This part joins a prosthetic hand to its turning wrist. Heights run toward the forearm from the hand collar's inner face; angles start at the lock button.

- Collar: 45 mm bore, 11 mm deep; four radial M3 × 5 screws at height 6.2, at 45°, 135°, 225° and 315°.
- Plain bush: 18.6 mm bore; its flange bears on this part at height 10.5.
- Ring nut: M16 × 1, tight on a shoulder at 15.8.
- Electrical connector on the axis: 7 mm of M11 × 0.75, entering from the forearm; its flange seats at 21. Leads continue into the hand.
- Lock button: 9.7 mm wide, top at height 6.15. It slides radially, and its heel must stop 12 mm from the axis. Its 3 mm spring lies at height 8.3 and starts at radius 9.5.
- Loads: 300 N pull, 9 N m bending, and 4.35 N m of twist through the lock button.
- Sweat. 2,000 a year.

The part has to be a disc in the collar and a hollow stem through the wrist, nearly all of it round. I turn it from 6061-T6 from both ends, then mill the button's slot and drill and tap the holes.

The disc is 44.94 mm across, a close fit in the collar. To save mass it is a cup with a 3 mm rim and a 1.5 mm floor. The radial M3 holes run through the rim, so each screw has about 3 mm of thread.

The stem is 18.5 mm where the bush runs and M16 beyond the shoulder. A relief of 14.6 mm diameter lets the nut seat. It leaves 1.8 mm of wall over the M11 thread and is the stem's weakest section: even with the whole 9 N m on it, the stress is 9,000 / 207 = 43 MPa.

The floor works harder than the stem. As a ring plate held at hub and rim, it bends under the whole 9 N m to 0.55 × 9,000 / (19.5 × 1.5²) = 113 MPa. The slot takes about a quarter of its strength, which makes that about 150 MPa, and the 300 N pull adds about 30. 6061-T6 yields at 240 MPa, so the floor holds with a margin of 1.3, and must not be thinned.

M11 is tapped right through, so the leads pass the same bore. The slot is 10 mm wide and ends at radius 12, where it stops the button.

Sweat pits bare 6061, soonest beside the steel screws, so the whole part is anodised about 10 µm thick and sealed, after the last hole is tapped. Half of the film stands above the turned surface: the disc grows to 44.95 mm and the stem to 18.51 mm, which still fit the 45 mm collar and the 18.6 mm bush. On the threads it takes 4 × 5 = 20 µm of the play at the pitch diameter, so I cut the M16 to 6g, and the M11 and the M3 holes to 6G.

The part in OpenSCAD (millimetres):

```openscad
/* Wrist rotor. The stem has M16 x 1 outside for the ring nut, and is tapped M11 x 0.75 right through for the wrist connector.
z runs toward the hand, and the collar's inner face is at z = -2: a height h lies at z = -2 - h. The lock button lies along +x.
Sizes are as machined; anodising all over then adds about 0.01 to each outside diameter. */

$fn = 96;
eps = 0.01;

PITCH = 0.5;  // M3
COLLAR_BORE = 45;
COLLAR_WEB = 2;
WIRE_BORE = 11;
STEM_D = 18.5;
STEM_THREAD = 16;
STEM_END = -23;
RADIAL_ANGLES = [45, 135, 225, 315];
RADIAL_X = -8.2;
ROTOR_SOLE = -12.5;
SOCKET_WEB = -16.3;
LOCK_WIDE = 10;
LOCK_TOP = -8;
LOCK_ROOT = 12;
LOCK_SPRING_X = -10.3;
LOCK_SPRING = [9.5, 17.5];

RIM_BORE = 39;
ROTOR_FLOOR = ROTOR_SOLE + 1.5;
ROTOR_HUB = 26;
FRICTION = [STEM_D + 0.3, 35, 1];
WAVE = [19, 25, 0.5];
STEM_SHOULDER = SOCKET_WEB - FRICTION[2] - WAVE[2];
RELIEF = [STEM_SHOULDER - 1.5, STEM_SHOULDER];
ROTOR_OUTSIDE = [
    [STEM_THREAD - 1.4, STEM_END], [STEM_THREAD, STEM_END + 0.7],
    [STEM_THREAD, RELIEF[0]], [STEM_THREAD - 1.4, RELIEF[0]],
    [STEM_THREAD - 1.4, RELIEF[1]], [STEM_D, STEM_SHOULDER],
    [STEM_D, ROTOR_SOLE], [COLLAR_BORE - 0.06, ROTOR_SOLE],
    [COLLAR_BORE - 0.06, -COLLAR_WEB - 0.6], [COLLAR_BORE - 1.3, -COLLAR_WEB]
];

// Revolves a profile of (diameter, z) about the z axis.
module spin(profile) {
    rotate_extrude()
        polygon([for (p = profile) [p[0] / 2, p[1]]]);
}

// A drilled hole along +z with the drill's point, tapped to the depth thread.
module drill(d, depth, thread = 0) {
    core = thread > 0 ? d - PITCH : d;
    spin([[0, -eps], [core, -eps], [core, depth], [0, depth + 0.3 * core]]);
    if (thread > 0)
        translate([0, 0, -eps])
            cylinder(d = d, h = thread + eps);
}

// Places a hole at a radius, pointing at the axis.
module radial(angle, radius, z) {
    rotate([0, 0, angle])
        translate([radius, 0, z])
            rotate([0, -90, 0])
                children();
}

module lock_outline() {
    offset(r = 2)
        offset(delta = -2)
            translate([LOCK_ROOT, -LOCK_WIDE / 2])
                square([30 - LOCK_ROOT, LOCK_WIDE]);
}

module lock_slot() {
    translate([0, 0, ROTOR_SOLE - eps])
        linear_extrude(LOCK_TOP - ROTOR_SOLE + eps)
            lock_outline();
    // Opens the hub's top, but leaves the rim closed above the slot.
    translate([0, 0, ROTOR_SOLE - eps])
        linear_extrude(LOCK_TOP - ROTOR_SOLE + 2 * eps)
            intersection() {
                lock_outline();
                circle(d = (ROTOR_HUB + RIM_BORE) / 2);
            }
}

difference() {
    spin(concat(
        [[WIRE_BORE, STEM_END + 0.3], [WIRE_BORE + 0.6, STEM_END]],
        ROTOR_OUTSIDE,
        [[RIM_BORE, -COLLAR_WEB], [RIM_BORE, ROTOR_FLOOR], [ROTOR_HUB, ROTOR_FLOOR],
         [ROTOR_HUB, LOCK_TOP], [WIRE_BORE, LOCK_TOP]]
    ));
    lock_slot();
    for (a = RADIAL_ANGLES)
        radial(a, COLLAR_BORE / 2, RADIAL_X)
            drill(3, 5.3, thread = 4.3);
    radial(0, LOCK_ROOT, LOCK_SPRING_X)
        drill(3.2, LOCK_ROOT - LOCK_SPRING[0]);
}
```
